- Job: carry the flux that links a 150 A busbar with a 30-turn, 5 A secondary, for class 0.5 metering at 50 Hz.
- Duty: 1.15 V across the 30 turns at rated burden. At five times rated current the core must saturate, to spare the meter.
- Inside it: an insulating tunnel round the bar, reaching 19 mm from the axis.
- Round it: insulation, winding and tape, which take 2.1 mm on the inner and outer sides and 2 mm on each end.
- Outside that: a case 67.6 mm wide and 36.6 mm deep inside, with foam at both ends.
- The bar can be unbolted for fitting.
- Quantity: 100,000 a year.

At 150 ampere-turns, any air gap costs accuracy: two joints of 5 µm would use 2.4% of them. The core is therefore an unbroken ring, wound from strip so that the flux follows the grain all the way round. The tail is spot welded and the ring is annealed to remove the winding stress.

The strip is 0.23 mm grain-oriented electrical steel, chosen for its low magnetising current. The bore is 43.5 mm, which leaves the covered coil 0.7 mm clear of the tunnel. The outside is 62.5 mm and the length 30 mm.

That gives 285 mm² of section, about 270 of it steel, and 1.15 / (4.44 x 50 x 30 x 270e-6) = 0.64 T. Five times the current would ask for 3.2 T, well past saturation near 2 T. The ring weighs about 345 g.

The part in CadQuery (millimetres):

```python
"""Core."""

import cadquery as cq

CORE_BORE = 43.5
CORE_OD = 62.5
CORE_H = 30

core = (
    cq.Workplane("XY")
    .circle(CORE_OD / 2)
    .circle(CORE_BORE / 2)
    .extrude(CORE_H / 2, both=True)
)

result = core
```
